Over each of a robot's three steering axes a cap holds the board that reads the wheel's direction, and stops the steering just beyond ±90°. Take the axis at the cap's underside as datum, x toward the motors. The cap rests on three tubes at (-18, 0) and (15.5, ±16.2), with M2.5 screws passing down through them. An arm 11 mm wide, which reaches 13.8 mm from the axis, turns with the fork, its top 0.7 mm below the datum and its underside 2.7 below; it points toward -x when the wheel is straight, and should stop at ±92°. It carries a 6 mm magnet on the axis, which rises 0.3 mm above the datum. The sensor board, 24 x 17 mm, has its chip underneath at the centre and M2 screws at (±9, 0). The steering peaks at 1.1 N m. Three caps are made a year, for dry indoor use.

The chip must see the magnet through the cap, so the cap has to be non-magnetic and open on the axis. A flat 3 mm plate of 6061, laser-cut with an 8 mm centre hole, does both: the magnet's tip stands in the hole with 1 mm all round.

The stops are two 2 mm dowels pressed into reamed holes at (6.85, ±9.77). They reach 3 mm below the cap, past the arm's whole thickness. The arm's flat side meets them 10 mm out, so the peak torque gives 1.1 / 0.010 = 110 N. That acts 3.2 mm from the middle of the hole's depth, so the pressure at the hole's edge is about 110 / (2 x 3) x (1 + 6 x 3.2 / 3) = 136 MPa, below the yield of 6061-T6.

The tube screws are countersunk. The board's M2 screws thread straight into the 3 mm plate. The front is rounded at a 17.5 mm radius, and the rear corners at 5.

The part in build123d (millimetres):

```python
"""Drive cap."""

from types import SimpleNamespace as Sizes
from build123d import *

CLEAR = {1.6: 1.8, 2: 2.2, 2.2: 2.5, 2.5: 2.7, 2.9: 3.2, 3: 3.4, 4: 4.5}
SUNK = 2.24  # a countersunk head, in thread diameters
TOP_FRONT = -22
TOP_R = 18.5
CAP_T = 3
CAP_END = 21
CAP_HOLE = 8
CAP_SPACERS = [(-18, 0), (15.5, -16.2), (15.5, 16.2)]
SENSOR_SCREW_X = 9
SENSOR_ARM = Sizes(l=13.8, w=11, t=2, screw_r=11.2, screw_angle=13, spacer=6.5)  # it carries the fork's magnet over the wheel's pulley
STEER_STOP = Sizes(angle=92, r=10, d=2, l=6)  # two dowels in the cap, which the arm meets
CUT = Mode.SUBTRACT
STAND = (Align.CENTER, Align.CENTER, Align.MIN)
Z = Vector(0, 0, 1)


def aim(at, way, across=None):
    """The place at a point whose z axis points that way."""
    return Plane(at, x_dir=across, z_dir=way).location


def rod(d, at, way, length, mode=Mode.ADD):
    with Locations(aim(at, way)):
        Cylinder(d / 2, length, align=STAND, mode=mode)


def hole(d, at, way, depth):
    rod(d, at, way, depth, CUT)


def countersink(d, at, way):
    with Locations(aim(at, way)):
        Cone(d / 2, 0, d / 2, align=STAND, mode=CUT)


def sunk(d, at, way, depth):
    hole(CLEAR[d], at, way, depth)
    countersink(SUNK * d, at, way)


def outline(points, plane=Plane.XY):
    """A face through corners (u, v) or (u, v, radius)."""
    with BuildSketch(plane) as face:
        Polygon(*[p[:2] for p in points], align=None)
        for p in points:
            if len(p) > 2 and p[2]:
                fillet(face.vertices().sort_by_distance((p[0], p[1], 0))[0], p[2])
    return face.sketch


def prism(points, plane, start, end, mode=Mode.ADD):
    extrude(outline(points, plane.offset(start)), end - start, dir=plane.z_dir, mode=mode)


def both_sides(half):
    return half + [(p[0], -p[1], *p[2:]) for p in reversed(half)]


def corners(x, y):
    return sorted({(i * x, k * y) for i in (-1, 1) for k in (-1, 1)})


STOP_DOWELS = both_sides([tuple(Vector(-STEER_STOP.r, (SENSOR_ARM.w + STEER_STOP.d) / 2).rotate(Axis.Z, -STEER_STOP.angle))[:2]])

with BuildPart() as cap:
    prism(both_sides([(TOP_FRONT, TOP_R, TOP_R - 1), (CAP_END, TOP_R + 1.5, 5)]), Plane.XY, 0, CAP_T)
    Hole(CAP_HOLE / 2)
    for x, y in CAP_SPACERS:
        sunk(2.5, (x, y, CAP_T), -Z, CAP_T)
    for d, points in ((2, corners(SENSOR_SCREW_X, 0)), (STEER_STOP.d, STOP_DOWELS)):
        with Locations(*points):
            Hole(d / 2)

result = cap.part
```
